Design the pinion of a compound gear for a servo that is often stalled. Z = 0 is the underside of the wheel's hub, and the axis is upright.

1. It drives a wheel of 36 teeth, module 0.4, profile shift -0.45, axis 9.0 mm away, at Z 2.1 to 4.7.
2. It carries its own wheel on a hub 1.8 mm thick with a 4.0 mm bore, Z 0 to 1.8. That wheel's teeth hang below, at Z -3.5 to -2.3, so any tilt spoils their mesh.
3. Fixed bushes support it: bores about 2.02 mm, each 2 mm long, one ending at Z -0.05, the other starting at Z 4.75.
4. Torque at stall 0.40 N m; speed 1,330 rpm; grease.
5. The maker can grind outside diameters of any size, but bores only from 3 mm up.
6. 2,000 a year.

Tilt is the main worry, because the wheel's teeth hang outside the bearings. A bore running on a 2 mm pin could not be ground. So the pinion is cut on its own shaft, with a ground 2.0 mm journal 1.9 mm long at each end.

The centre distance leaves nine teeth. They are shifted by +0.45 against undercut, and the tip circle is cut back by 0.08 mm to 4.68 mm so that the tips keep a land. At stall they carry 0.40 / 0.0018 / cos 20° = 236 N, so the part is 16MnCr5, turned, hobbed and case-hardened.

The lower 1.8 mm is turned down to 4.025 mm and pressed into the hub, up to the shoulder. The hob runs straight through this stub, since it has no room to stop short of it. That leaves 2.9 mm of full teeth for a 2.6 mm mesh. The body is 4.7 mm long, which gives 0.05 mm of float at each bush.

The part in OpenSCAD (millimetres):

```openscad
// Second pinion. Cut on its own shaft, with a journal at each end.

$fn = 96;

SMALL_LEAD_IN = 0.2;
PINION_2 = [0.4, 9, 0.45];  // module, teeth, profile shift
PRESSURE_ANGLE = 20;
BACKLASH = 0.012;  // off each gear's teeth; with the play of the axles the output has about 0.6 degrees
TOPPING = 0.08;  // off the diameter of the 9-tooth pinions, so that their tips keep a land
AXLE_D = 2;
END_JOURNAL_L = 1.9;  // gear 2 is overhung, and a bore in its pinion is too small to grind: it runs on two journals of its own in place of a pin
SMALL_CHAMFER = 0.1;
WHEEL_2_BORE = 4;
PRESS_2 = 0.025;
PINION_2_L = 4.7;
HAT_CROWN = 1.8;

eps = 0.01;
SPAN_STEPS = 8;  // segments between two points of a flank
ARC_STEPS = 16;

function tip_d(gear) =
    gear[0] * (gear[1] + 2 + 2 * gear[2]) - (gear[1] < 10 ? TOPPING : 0);

// Involute function, in degrees.
function inv(a) = tan(a) * 180 / PI - a;

// Chord lengths along the points, from the first one.
function knots(p, i = 0, t = 0) =
    i == len(p) - 1 ? [t] : concat([t], knots(p, i + 1, t + norm(p[i + 1] - p[i])));

// Tangent at the first of four points, of the cubic through them.
function end_tangent(p, t) =
    let (
        d = [for (i = [0:2]) (p[i + 1] - p[i]) / (t[i + 1] - t[i])],
        e = [for (i = [0:1]) (d[i + 1] - d[i]) / (t[i + 2] - t[i])],
        f = (e[1] - e[0]) / (t[3] - t[0])
    )
    d[0] + (t[0] - t[1]) * (e[0] + (t[0] - t[2]) * f);

// Settles the inner tangents until the curvature is continuous.
function relax(p, t, m, n = 40) =
    n == 0 ? m : relax(p, t, [
        for (i = [0:len(p) - 1])
            i == 0 || i == len(p) - 1 ? m[i] :
            let (a = t[i] - t[i - 1], b = t[i + 1] - t[i])
            (3 * (b / a * (p[i] - p[i - 1]) + a / b * (p[i + 1] - p[i]))
                - b * m[i - 1] - a * m[i + 1]) / (2 * (a + b))
    ], n - 1);

// A smooth cubic curve through four or more points.
function spline(p) =
    let (
        n = len(p) - 1,
        t = knots(p),
        first = end_tangent([for (i = [0:3]) p[i]], [for (i = [0:3]) t[i]]),
        last = end_tangent([for (i = [0:3]) p[n - i]], [for (i = [0:3]) t[n - i]]),
        m = relax(p, t, [for (i = [0:n]) i == 0 ? first : i == n ? last : (p[i + 1] - p[i - 1]) / (t[i + 1] - t[i - 1])])
    )
    concat([
        for (i = [0:n - 1], k = [0:SPAN_STEPS - 1])
            let (u = k / SPAN_STEPS, v = 1 - u, h = t[i + 1] - t[i])
            p[i] * (1 + 2 * u) * v * v + m[i] * h * u * v * v
                + p[i + 1] * u * u * (3 - 2 * u) - m[i + 1] * h * u * u * v
    ], [p[n]]);

// Inner points of the arc from [x, -y] over [apex, 0] to [x, y], where end is [x, y].
function arc(end, apex) =
    let (
        centre = (apex * apex - end * end) / (2 * (apex - end[0])),
        r = apex - centre,
        half = atan2(end[1], sign(r) * (end[0] - centre))
    )
    [for (k = [1:ARC_STEPS - 1])
        let (a = half * (2 * k / ARC_STEPS - 1))
        [centre + r * cos(a), abs(r) * sin(a)]];

function reversed(p) = [for (i = [len(p) - 1:-1:0]) p[i]];

// The gaps of an involute gear that has a tooth on +X.
module tooth_gaps(gear) {
    size = gear[0];
    teeth = gear[1];
    shift = gear[2];
    pitch_r = size * teeth / 2;
    base_r = pitch_r * cos(PRESSURE_ANGLE);
    root_r = pitch_r + size * (shift - 1.25);
    out_r = tip_d(gear) / 2 + size / 20;
    tooth = size * (PI / 2 + 2 * shift * tan(PRESSURE_ANGLE)) - BACKLASH;

    function flank(r) =
        let (half_gap = 180 / teeth - tooth / (2 * pitch_r) * 180 / PI
            - inv(PRESSURE_ANGLE) + inv(acos(min(base_r / r, 1))))
        [r * cos(half_gap), r * sin(half_gap)];

    foot_r = root_r + 0.2 * size;
    side = spline([for (k = [0:5]) flank(foot_r + (out_r - foot_r) * k / 5)]);
    gap = concat(
        [for (p = side) [p[0], -p[1]]],
        arc(flank(out_r), out_r + size / 20),
        reversed(side),
        reversed(arc(flank(foot_r), root_r))
    );

    for (i = [0:teeth - 1])
        rotate((i + 0.5) * 360 / teeth)
            polygon(gap);
}

// The blank is a half section, from [diameter, z] corners.
module toothed(gear, blank, face) {
    difference() {
        rotate_extrude()
            polygon([for (p = blank) [p[0] / 2, p[1]]]);
        translate([0, 0, -eps])
            linear_extrude(face + 2 * eps)
                tooth_gaps(gear);
    }
}

tip = tip_d(PINION_2);
stub = WHEEL_2_BORE + PRESS_2;
length = PINION_2_L;
c = SMALL_CHAMFER;
lead = SMALL_LEAD_IN;
low = -END_JOURNAL_L;
high = length + END_JOURNAL_L;
blank = [
    [0, low], [AXLE_D - 2 * lead, low], [AXLE_D, low + lead], [AXLE_D, 0],
    [stub - 2 * c, 0], [stub, c], [stub, HAT_CROWN], [tip, HAT_CROWN],
    [tip, length], [AXLE_D, length], [AXLE_D, high - lead], [AXLE_D - 2 * lead, high], [0, high]
];

toothed(PINION_2, blank, length);
```
